A drone's rotor has two folding blades; this one is for rotors that turn clockwise seen from above. 1,800 a year, and price matters.

- The rotor sweeps 880 mm. The blade's pivot stands 33 mm from the shaft.
- Pivot: an upright steel pin of 9.95 mm. Nylon washers 28 mm wide press on the root from both sides with 250 N; they stand 14 mm apart.
- A fixed boss between the blades ends 15.5 mm from the shaft. It is 32 mm wide, and its upright corners are rounded to 5.5 mm. The blade swings 100 degrees each way past it.
- Each blade lifts 40 N at 2,450 rpm in hover, and 100 N at 3,900 rpm at most. The motor gives the rotor up to 7.6 N m.
- 0 to 45 °C, damp, with dust and pesticide.
- It must not flutter at any working speed.

Price and 1,800 a year favour moulding, in nylon with 30% glass. Damp softens it, so stiffness has to come from thickness: 6.2 mm where the blade is 115 mm from the shaft, falling to 1.7 mm at the tip. Thicknesses are measured upright; square to the pitched blade, the 6.2 mm is 5.9 mm. The pitch falls from 20 to 6 degrees over the same length, as the speed rises. The edges are 0.9 mm thick, so that the mould fills.

The root is an eye 34 mm wide and 14 mm thick, bored 10.2 mm, which passes the boss with 0.5 mm to spare. Solid, it would sink and hold voids. Slots 2.8 mm wide therefore run along the pull, with small pockets behind the bore and ribs between them. All open upward, so the underside, which thrust stretches, is unbroken.

At an estimated 123 g the blade pulls 3.8 kN at full speed. The eye's stress and the flutter speed are to be tested on moist blades. A flat behind the eye takes the gate.

The model, in build123d:

```python
"""CW blade. The origin lies on the pivot's axis, at half the eye's height; x runs outward, z up, and the shaft stands at x = -33."""

import math
from functools import cache
from build123d import *

PROP_R = 440
STUB_D = 10
PIVOT_R = 33
ROOT_D = 34
ROOT_T = 14
BUSH_D = STUB_D
GATE_X = 0.5 - ROOT_D / 2
CORE_W, CORE_R, CORE_SKIN, CORE_POCKET_L, CORE_POCKETS = 2.8, 10.6, 3.2, 4.5, range(112, 260, 34)
CORE_SLOTS = ((3.8, 5.8, 46), (CORE_R, 0, 38))  # y, from, to
BLADE = ((33, 16.5, -16.5, 12.4, 7, 0, 0, 0), (45, 15.5, -15.5, 11.2, 4.8, 0, 0, 0), (58, 15, -16, 8.6, 2.8, 3, 0, 0.1), (82, 18, -26, 6.6, 1.4, 15, 1, 0.4),
         (115, 25, -45, 6.2, 0.9, 20, 2.5, 0.5), (155, 27, -50, 5.9, 0.9, 16, 3, 0.5), (220, 25, -44, 5.3, 0.9, 12, 2.8, 0.5),
         (300, 20, -35, 4.2, 0.9, 9, 2.2, 0.5), (370, 15, -27, 3, 0.9, 7.5, 1.6, 0.5), (420, 10, -21, 2.2, 0.9, 6.5, 1.1, 0.5), (PROP_R, 3, -18, 1.7, 0.9, 6, 0.7, 0.5))
BASE = (Align.CENTER, Align.CENTER, Align.MIN)
CUT = Mode.SUBTRACT


def pad(xs, ys, zs, corner=0, mode=Mode.ADD):
    """An upright pad or pocket between the given limits, in the part being built."""
    with BuildSketch(Plane((sum(xs) / 2, sum(ys) / 2, zs[0]))) as plan:
        if corner:
            RectangleRounded(xs[1] - xs[0], ys[1] - ys[0], corner)
        else:
            Rectangle(xs[1] - xs[0], ys[1] - ys[0])
    extrude(plan.sketch, zs[1] - zs[0], dir=(0, 0, 1), mode=mode)


def about(width, middle=0):
    return middle - width / 2, middle + width / 2


def outline(points, plane=Plane.XY, corner=0):
    with BuildSketch(plane) as shape:
        with BuildLine():
            Polyline(*points, close=True)
        make_face()
        if corner:
            fillet(shape.vertices(), corner)
    return shape.sketch


def half_section(*steps):
    """The section of a round piece, from (diameter, z) corners."""
    return outline([(d / 2, z) for d, z in steps], Plane.XZ)


def drill(d, spots, zs, mode=CUT):
    with Locations(*[(x, y, zs[0]) for x, y in spots]):
        Cylinder(d / 2, zs[1] - zs[0], align=BASE, mode=mode)


def aerofoil(row, face):
    """Points from the leading to the trailing edge: face 1 on top, -1 beneath, 0 on the camber line."""
    radius, lead, trail, thick, land, pitch, camber, nose = row
    points = []
    for k in range(9):
        turn = math.pi * k / 8
        share = 0.4 * (1 - math.cos(turn)) + 0.2 * k / 8
        y = lead + (trail - lead) * share
        depth = land + (thick - land) * math.sin(turn) * (1 + nose * math.cos(turn)) / math.sqrt(1 + 0.85 * nose**2)
        points.append(Vector(radius - PIVOT_R, y, y * math.tan(math.radians(pitch)) + 4 * camber * share * (1 - share) + face * depth / 2))
    return points


def blade_section(row):
    top, under = aerofoil(row, 1), aerofoil(row, -1)[::-1]
    steps = list(range(len(top)))
    return Face(Wire([Edge.make_spline(top, parameters=steps), Edge.make_line(top[-1], under[0]), Edge.make_spline(under, parameters=steps), Edge.make_line(under[-1], top[0])]))


@cache
def blade_skin():
    with BuildPart() as skin:
        loft([blade_section(row) for row in BLADE])
    return skin.part


def blade_rooms():
    """Narrow slots along the pull keep the root's walls even; they open upward, so that the face which thrust stretches is unbroken"""
    top, floor = ROOT_T / 2, CORE_SKIN - ROOT_T / 2
    with BuildPart() as rooms:
        with BuildSketch(Plane.XY.offset(top)):
            for y, start, end in CORE_SLOTS:
                with Locations(*[((start + end) / 2, side * y) for side in (-1, 1)]):
                    SlotOverall(end - start, CORE_W)
        extrude(amount=floor - top, taper=1)
        add(Pos(0, 0, CORE_SKIN) * blade_skin(), mode=Mode.INTERSECT)
        with BuildSketch(Plane.XY.offset(top)):  # behind the bore, the ribs between these pockets pass its load on to the rim
            with Locations(*[Rot(0, 0, angle) * Pos(CORE_R, 0) for angle in CORE_POCKETS]):
                SlotOverall(CORE_POCKET_L, CORE_W, rotation=90)
        extrude(amount=floor - top, taper=1)
    return rooms.part


@cache
def make_ccw_blade():
    with BuildPart() as blade:
        add(blade_skin())
        revolve(half_section((0, -ROOT_T / 2), (ROOT_D - 0.4, -ROOT_T / 2), (ROOT_D, -0.3), (ROOT_D, 0.3), (ROOT_D - 0.4, ROOT_T / 2), (0, ROOT_T / 2)))
        drill(BUSH_D + 0.2, [(0, 0)], about(ROOT_T))
        pad((-ROOT_D, GATE_X), about(ROOT_D), about(ROOT_T), mode=CUT)
        add(blade_rooms(), mode=CUT)
    return blade.part


with BuildPart() as blade:
    add(mirror(make_ccw_blade(), Plane.XZ, mode=Mode.PRIVATE))

result = blade.part
```
